This shaft takes energy from two springs and closes a circuit breaker through a cam, 10,000 times; 600 are built a year. Positions run from the cam's middle, plus toward the gear. All neighbours have 35 mm bores:
- cam, 16 wide, at 0, with a 10 x 8 x 16 key
- stop finger, from 25 to 47, with a 10 x 8 x 20 key at 36.5
- gear bush, 47 to 72
- one-way bearings, -32 to -66, with a 10 x 6 x 32 key at -49
- loose spacer tubes, -8 to -32 and -66 to -72
- ball bearings, 72 to 86 on both sides
- cranks, 20 wide, at ±100, on 10 mm cross pins

The keys are in line. The pins lie 24.7° clockwise from them, seen from the gear's end. Each spring pushes with up to 2,650 N at ±146, the cam's roller presses with about 5.6 kN, and torque reaches 264 Nm.

Every neighbour has the same bore, so the shaft is one 35 mm seat, 220 mm long, with a single 42 mm collar from 8 to 25. The cam stops against one face of the collar and the finger against the other. The rest goes on from the two ends; the ball bearings and the one-way bearings are pressed on, as the seat is ground 0.008 mm over their 35 mm bores. The other bores are at least 0.03 mm over 35, and slide.

The cam's load bends the shaft most: 5.6 kN x 158 mm / 4 = 221 Nm between the ball bearings. Under the 5 mm deep keyway I count only a 30 mm round, which gives 83 MPa. At each bearing the spring alone gives 2,650 N x 67 mm = 178 Nm, or 42 MPa. This moment runs on unchanged between the bearings, so if both loads bend the same way, the cam's keyway sees 399 Nm, or 150 MPa. The 264 Nm of torque adds 50 MPa of shear, which makes 173 MPa together. Keyways and cross holes raise these locally, so I use tempered 42CrMo4, which yields at 650 MPa or more in this size.

It is turned, the three keyways and two pin holes are cut, and both seats are ground between centres. An undercut 3 mm wide at each collar face lets the wheel run out.

CAD program (build123d, mm):

```python
"""Camshaft."""

import math
from build123d import *

def polar(centre, radius, angle):
    return (centre[0] + radius * math.cos(math.radians(angle)), centre[1] + radius * math.sin(math.radians(angle)))


def heading(a, b):
    return math.degrees(math.atan2(b[1] - a[1], b[0] - a[0]))


def arcsin(ratio):
    return math.degrees(math.asin(ratio))


def about(middle, size):
    return (middle - size / 2, middle + size / 2)


ZERO, SIDES = (0, 0), (-1, 1)
RACE_FIT = 0.008
UNDERCUT = (3, 0.65, 1.8, 0.6)  # at a ground shoulder: width, depth, ramp, radius
MAIN, CAM = (-85, 468), (-108, 196)
SHAFT_D = 35
COLLAR_D = 42
SWING = 17
CAM_ARM = (240, -86.5)
LATCH_ARM = (140, -125)
CAM_ROLLER_CLOSED, LATCH_ROLLER_CLOSED = (polar(MAIN, r, a + SWING) for r, a in (CAM_ARM, LATCH_ARM))
BACKSTOP = dict(bore=35, ring=47, outer=72, wide=17)  # one-way bearing CSK35PP, with a keyway in each ring
GEAR_Y = 47
CAM_WIDE = 16
CAM_TOP = 290
CAM_ANGLE = heading(CAM, CAM_ROLLER_CLOSED) + CAM_TOP - 360
CAM_KEY = dict(wide=10, high=8, long=CAM_WIDE, floor=12.5, top=20.8, corner=0.5, middle=0)
GEAR_KEY = {**CAM_KEY, "long": 20, "middle": GEAR_Y - 10.5}
BACKSTOP_Y = 32
BACKSTOP_MID, BACKSTOP_END = (BACKSTOP_Y + k * BACKSTOP["wide"] for k in (1, 2))
BACKSTOP_KEY = dict(wide=10, high=6, long=32, floor=13.8, top=19.9, corner=0.5, middle=BACKSTOP_MID)
SPRING_ANGLE = 68.5
SPRING_CRANK_Y = 100
SPRING_CRANK = 20
FINGER_Y = 25


def across(x=0):
    """Sketch plane with (y, z)."""
    return Plane.YZ.offset(x)


def radial(z, angle=0):
    """Sketch plane for a cross hole in a shaft along Z."""
    return Plane((0, 0, z), x_dir=(0, 0, 1), z_dir=(*polar(ZERO, 1, angle), 0))


def deflection(a, b, c):
    return (heading(b, c) - heading(a, b) + 180) % 360 - 180


def outline(corners, plane=Plane.XY):
    """A closed outline through corners (u, v) or (u, v, radius)."""
    ends = []
    for a, b, c in zip([corners[-1], *corners], corners, [*corners[1:], corners[0]]):
        radius, turn = (b[2] if len(b) > 2 else 0), deflection(a, b, c)
        back = radius * math.tan(math.radians(abs(turn) / 2))
        ends.append((polar(b, back, heading(b, a)), polar(b, back, heading(b, c)), -math.copysign(radius, turn)))
    with BuildSketch(plane) as sketch:
        with BuildLine():
            for (start, end, radius), following in zip(ends, [*ends[1:], ends[0]]):
                if radius:
                    RadiusArc(start, end, radius)
                if math.dist(end, following[0]) > 1e-6:
                    Line(end, following[0])
        make_face()
    return sketch.sketch


def circles(d, places=(ZERO,), plane=Plane.XY):
    with BuildSketch(plane) as sketch:
        with Locations(*places):
            Circle(d / 2)
    return sketch.sketch


def lever(hub_r, *ends, hub=ZERO, plane=Plane.XY):
    """A hub with a tapering arm to each end (centre, radius); with equal radii, a slot."""
    with BuildSketch(plane) as sketch:
        for end, r in ends:
            way = heading(hub, end)
            spread = 90 - arcsin((hub_r - r) / math.dist(hub, end))
            with BuildLine():
                root = ThreePointArc(polar(hub, hub_r, way + spread), polar(hub, -hub_r, way), polar(hub, hub_r, way - spread))
                nose = ThreePointArc(polar(end, r, way - spread), polar(end, r, way), polar(end, r, way + spread))
                Line(root @ 1, nose @ 0)
                Line(nose @ 1, root @ 0)
            make_face()
    return sketch.sketch


def slot(wide, a, b, plane=Plane.XY):
    return lever(wide / 2, (b, wide / 2), hub=a, plane=plane)


def stepped(start, *steps, bore=0, edge=0, mouth=0, ground=None, plane=Plane.XZ):
    """Half section of a turned piece from z = start through steps (diameter, up to z).

    edge chamfers both ends, mouth both ends of the bore; the diameter ground has an undercut at each of its shoulders.
    """
    def corners(d, z, beside, way):
        wide, deep, ramp, radius = UNDERCUT
        return [(d / 2 - deep, z, radius), (d / 2 - deep, z + way * (wide - ramp)), (d / 2, z + way * wide)][::way] if d == ground and beside > d else [(d / 2, z)]

    points, z, r, sizes = [], start, bore / 2, [0, *[d for d, _ in steps], 0]
    for (d, to), before, after in zip(steps, sizes, sizes[2:]):
        points, z = [*points, *corners(d, z, before, 1), *corners(d, to, after, -1)], to
    if edge:
        (r0, _), (r1, _) = points[0], points[-1]
        points = [(r0 - edge, start), (r0, start + edge), *points[1:-1], (r1, z - edge), (r1 - edge, z)]
    return outline([(r + mouth, start), *points, (r + mouth, z), *([(r, z - mouth), (r, start + mouth)] if mouth else [])], plane)


def cut(sketch, depth=None):
    """Cuts right through, or to a depth along the sketch's normal."""
    extrude(sketch, amount=depth or 2000, both=depth is None, mode=Mode.SUBTRACT)


def drill(d, places=(ZERO,), plane=Plane.XY, depth=None):
    cut(circles(d, places, plane), depth)


def key_seat(wide, long, floor, middle, end=1, **_):
    return slot(wide, *[(0, z) for z in about(end * middle, long)], across(floor))


def camshaft_section():
    end, seat = SPRING_CRANK_Y + SPRING_CRANK / 2, SHAFT_D + RACE_FIT
    return stepped(-end, (seat, CAM_WIDE / 2), (COLLAR_D, FINGER_Y), (seat, end), edge=1, ground=seat)


def camshaft_key_seats():
    return [key_seat(**BACKSTOP_KEY, end=-1), key_seat(**CAM_KEY), key_seat(**GEAR_KEY)]


seats = camshaft_key_seats()
with BuildPart() as part:
    revolve(camshaft_section())
    for seat in seats:
        cut(seat, COLLAR_D / 2)
    drill(10, [(s * SPRING_CRANK_Y, 0) for s in SIDES], radial(0, CAM_ANGLE - SPRING_ANGLE - 90))

result = part.part
```
